The front of our under-rack vehicle stands on two castors, and this beam carries both. It tips sideways on one lengthwise pin so that both stay on the floor.

From the floor under the pin: the pin's boss is 40 in diameter, 65 high. Castor pads 104 long across the vehicle, 84 wide and 12 thick are centred 120 either side, undersides at 100. Buffers hang at 140 either side and end at 157; the beam should meet them after about 1.2°. The floor plate's top is at 33, and two frame webs 45 to 50 off the middle reach 64 high under the beam.

Each castor pushes up with as much as 1.9 kN, and its contact can trail 25 mm any way. At a 5 mm step a castor that carries 1.5 kN is also pushed back with 0.86 kN at its axle, 37.5 high; double that step load for impact. 300 a year.

Twist at a floor step governs, not bending. At the pad's inner edge the beam is 54 deep, with its middle 127 high. The step gives 0.86 kN × 89.5 mm + 1.5 kN × 25 mm = 114 N m, or 229 with impact. A solid 15 mm plate then sees about 229,000 / (0.275 × 54 × 15²) = 69 MPa in shear, which S355 takes easily.

Each pad lies in a 12 mm rebate, flush with the underside, and can be welded all round. The full depth so reaches right up to the pad.

The outline is laser cut. The arms rise from the eye and clear the frame's webs by about 6 mm with the beam level. The top edge at 154 leaves 3 mm to the buffers, which is 1.2° at 140. An eye radius of 29 clears the floor plate by 3. The hole is 40.4, for welding in the boss.

The part in build123d (millimetres):

```python
"""Cross beam, drawn flat: x runs across the vehicle, y is the height above the floor, and z the plate's thickness. Each castor pad lies in a rebate and is welded all round, so the beam's full depth takes the castor's twist at a floor step."""

import math
from build123d import *

WHEEL_D = 200
ROCKER_R = 54
ROCKER_EYE = 30
PIVOT_Z = 65
BOSS_D = 40
BOSS_PLAY = 0.4
CASTOR_H = 100
CASTOR_PLATE = (100, 84, 4)
PAD_L = 104
PAD_T = 12
FRONT_CASTOR_X = 120
BEAM_T = 15
WELD_PLAY = 0.5
AXLE_Z = WHEEL_D / 2
ROCKER_TOP, PAD_TOP = AXLE_Z + ROCKER_R, CASTOR_H + PAD_T


def holes(d, points=((0, 0),)):
    with Locations(*points):
        Hole(d / 2)


def eye_outline(centre, radius, *corners):
    """An outline that runs round an eye and through the corners, anticlockwise, with tangent flanks."""
    middle, ends = Vector(centre), []
    for corner, way in ((corners[-1], 1), (corners[0], -1)):
        reach = Vector(corner) - middle
        ends.append(middle + reach.normalized().rotate(Axis.Z, way * math.degrees(math.acos(radius / reach.length))) * radius)
    with BuildSketch() as outline:
        Polygon(centre, *[(p.X, p.Y) for p in ends[1:]], *corners, *[(p.X, p.Y) for p in ends[:1]], align=None)
        with Locations(centre):
            Circle(radius)
    return outline.sketch


knee, end = FRONT_CASTOR_X - PAD_L / 2 - WELD_PLAY, FRONT_CASTOR_X + CASTOR_PLATE[0] / 2 - 8
arm = [(knee, CASTOR_H), (knee, PAD_TOP), (end, PAD_TOP), (end, ROCKER_TOP)]
with BuildPart() as beam:
    with BuildSketch() as outline:
        add(eye_outline((0, PIVOT_Z), ROCKER_EYE - 1, *arm, *[(-x, z) for x, z in reversed(arm)]))
        fillet(outline.vertices().group_by(Axis.Y)[-1], 10)
    extrude(amount=BEAM_T, dir=(0, 0, 1))
    holes(BOSS_D + BOSS_PLAY, [(0, PIVOT_Z)])

result = beam.part
```
